One of a robot's wrist motors drives a spur gear through this pinion. Distances run along the motor's axis from the floor of the socket in its shaft.

- Motor shaft: 25 mm outside, with a 16 mm socket, 20 mm deep. It has no keyway.
- Mating gear: module 1, 57 teeth, 20° pressure angle, profile shift −0.25, hardened. Its teeth lie from 32 to 44 mm.
- Centre distance 36 mm. The motor can be slid 0.3 mm either way at assembly to set the mesh.
- Torque 3.2 N m, reversing all day, at up to 4,500 rpm, in oil.
- The shaft's far end can be supported while the pinion is fitted.
- 1,200 a year.

The centre distance and the mating gear leave 36 × 2 − 57 = 15 teeth. So few would be undercut, so the profile is shifted by +0.25. This also balances the mate's −0.25 and keeps the distance at 36 mm.

Constant reversal at speed asks for hard flanks on a tough core: 16MnCr5, turned, hobbed and case hardened. The teeth are cut 0.05 module thin to leave room for distortion, and sliding the motor takes up the play. They run from 31 to 45 mm, 1 mm past the mate at each end.

The 20 mm shank is ground after hardening to 16.02 mm and pressed in until it stands on the socket's floor. That 0.02 mm of interference holds roughly 70 N m, far above the motor's 3.2, so no key is needed.

Between shank and teeth the pinion tapers to 12 mm over 11 mm. This lies below the 13 mm root circle, so the hob can run out without cutting into the shank.

The part in CadQuery (millimetres):

```python
"""Pinion 6."""

import math
import cadquery as cq

LEAD = 0.5
TIGHT = 0.02  # on the shank's diameter: its interference in the motor shaft's socket
BACKLASH = 0.05  # off each tooth, in modules: room for the quench, since the flanks are not ground after it. The shank is ground true to the teeth


class Gear:
    def __init__(self, module, teeth, shift=0, backlash=BACKLASH):
        self.module = module
        self.teeth = teeth
        self.shift = shift
        self.backlash = backlash

    @property
    def radius(self):
        return self.module * self.teeth / 2

    @property
    def tip(self):
        return self.module * (self.teeth + 2 + 2 * self.shift)


def polar(r, angle):
    return r * math.cos(math.radians(angle)), r * math.sin(math.radians(angle))


SMALL_STUB = 10
SMALL_SOCKET = (16, 20)
WRIST_PINION = Gear(1, 15, 0.25)
MOTOR_X = 12
GEAR_6_X = 34
FACE_WIDTH = 12
PINION_X, HOB_RUN_OUT = MOTOR_X + SMALL_STUB - SMALL_SOCKET[1], 11  # a pinion's shank stands on the floor of its socket, and tapers under the teeth's roots for the hob


def turn(gear, shank, neck, taper, low, high):
    """The blank: a shank that tapers to the neck's diameter from taper to low, and the teeth's cylinder from low to high."""
    r, tip = shank / 2, gear.tip / 2
    return (
        cq.Workplane("XZ")
        .polyline([
            (0, 0),
            (r - LEAD, 0),
            (r, LEAD),
            (r, taper),
            (neck / 2, low),
            (tip - LEAD, low),
            (tip, low + LEAD),
            (tip, high - LEAD),
            (tip - LEAD, high),
            (0, high),
        ])
        .close()
        .revolve(360, (0, 0, 0), (0, 1, 0))
    )


def tooth(gear):
    """Radius and half angle along the flank of an involute tooth, from root to tip."""
    pressure = math.radians(20)
    base, root = gear.radius * math.cos(pressure), gear.tip / 2 - 2.25 * gear.module
    involute = lambda r: math.tan(a := math.acos(min(base / r, 1))) - a
    half = (math.pi / 2 + 2 * gear.shift * math.tan(pressure) - gear.backlash) / gear.teeth + involute(gear.radius)
    start = max(base, root)
    return [(r, math.degrees(half - involute(r))) for r in (root, start, (start + gear.tip / 2) / 2, gear.tip / 2 + 0.01)]


def hob(gear, low, high):
    """The gaps between the teeth, from low to high."""
    flank = tooth(gear)
    gaps = cq.Workplane("XY", origin=(0, 0, low)).circle(gear.tip / 2 + 2)
    for k in range(gear.teeth):
        angle = 360 * k / gear.teeth
        left, right = ([polar(r, angle + side * a) for r, a in flank] for side in (-1, 1))
        gaps = gaps.lineTo(*left[0]) if k else gaps.moveTo(*left[0])
        gaps = (
            gaps.lineTo(*left[1])
            .threePointArc(left[2], left[3])
            .threePointArc(polar(flank[3][0], angle), right[3])
            .threePointArc(right[2], right[1])
            .lineTo(*right[0])
        )
    return gaps.close().extrude(high - low)


gear = WRIST_PINION
taper = GEAR_6_X - 1 - HOB_RUN_OUT - PINION_X
low = GEAR_6_X - 1 - PINION_X
high = GEAR_6_X + FACE_WIDTH + 1 - PINION_X

result = turn(gear, SMALL_SOCKET[0] + TIGHT, 12, taper, low, high).cut(hob(gear, low, high))
```
